The rook of the British side in a figural chess set is a small fortress, seen from all round and handled by its upper half. It is glued on a plinth that has a 20 mm flat top with a central hole, 5 mm in diameter and 7 mm deep. Available room above the plinth is 70 mm high on a 34.5 mm square. Somebody holding the plinth may push its top sideways with 5 N. Each set has two, so 80 are made a year, and they are painted.

A tower on a tower reads as a castle from any side. A round stem, 14.8 mm thick, flares out to carry an eight-sided keep 23 mm over its corners, and a six-sided turret rises from that to 50 mm.

It is printed upright in resin, since 80 a year don't pay for a mould. The flare leans out only about 30° from vertical, and the keep steps out at most 1.3 mm beyond it, so only the underside of the base needs support.

Both tops are sunk 3 mm to form parapets, notched 2.5 mm deep in the middle of each side. The walls are about 1.5 mm thick at the flats, as thinner battlements would chip in handling. Eight arrow slits are cut 1 mm into the keep.

Strength is no problem: 5 N at the top bends the stem with less than 1 MPa. A 20 mm round base and a peg 4.5 mm thick and 6 mm long fit the plinth.

The part in FreeCAD (millimetres):

```python
"""Castle."""

import math

import FreeCAD as App
import Part
from FreeCAD import Vector

GAP = 0.5
GROUND_R = 10
GROUND_T = 2.5
PEG_D = 5
PEG_L = 6

ORIGIN = Vector(0, 0, 0)
Z_AXIS = Vector(0, 0, 1)


def turned(profile):
    """The solid of revolution of an (r, z) profile, closed flat to the axis at both ends."""
    points = [(0, profile[0][1]), *profile, (0, profile[-1][1])]
    wire = Part.makePolygon([Vector(r, 0, z) for r, z in points + points[:1]])
    return Part.Face(wire).revolve(ORIGIN, Z_AXIS, 360)


def ground():
    return turned([((PEG_D - GAP) / 2, -PEG_L), ((PEG_D - GAP) / 2, 0), (GROUND_R, 0), (GROUND_R, 1.5), (GROUND_R - 1.5, GROUND_T)])


def prism(sides, r, low, high):
    """An upright prism of corner radius r, with a flat side towards +x."""
    angles = [math.radians((i + 0.5) * 360 / sides) for i in range(sides)]
    points = [Vector(r * math.cos(a), r * math.sin(a), low) for a in angles]
    return Part.Face(Part.makePolygon(points + points[:1])).extrude(Vector(0, 0, high - low))


def box_ring(count, r, length, width, low, high):
    """Boxes spaced evenly around the z axis, centred at radius r, with their length radial."""
    box = Part.makeBox(length, width, high - low, Vector(r - length / 2, -width / 2, low))
    return [box.rotated(ORIGIN, Z_AXIS, i * 360 / count) for i in range(count)]


castle = ground().fuse(turned([(8.4, 1), (7.4, 6), (7.4, 19), (10.2, 24), (10.2, 25)]))

for r, low, high, merlons in ((11.5, 24, 38, 8), (5.6, 34, 50, 6)):
    tower = prism(merlons, r, low, high)
    well = Part.makeCylinder(r - 2.4, 3, Vector(0, 0, high - 3))
    gaps = box_ring(merlons, r - 1.5, 4, r / 4, high - 2.5, high)
    castle = castle.fuse(tower).cut(well).cut(gaps)

# arrow slits
slits = box_ring(8, 10.6, 2, 1.2, 29 - 2.5, 29 + 2.5)

result = castle.cut(slits).removeSplitter()
Part.show(result)
```
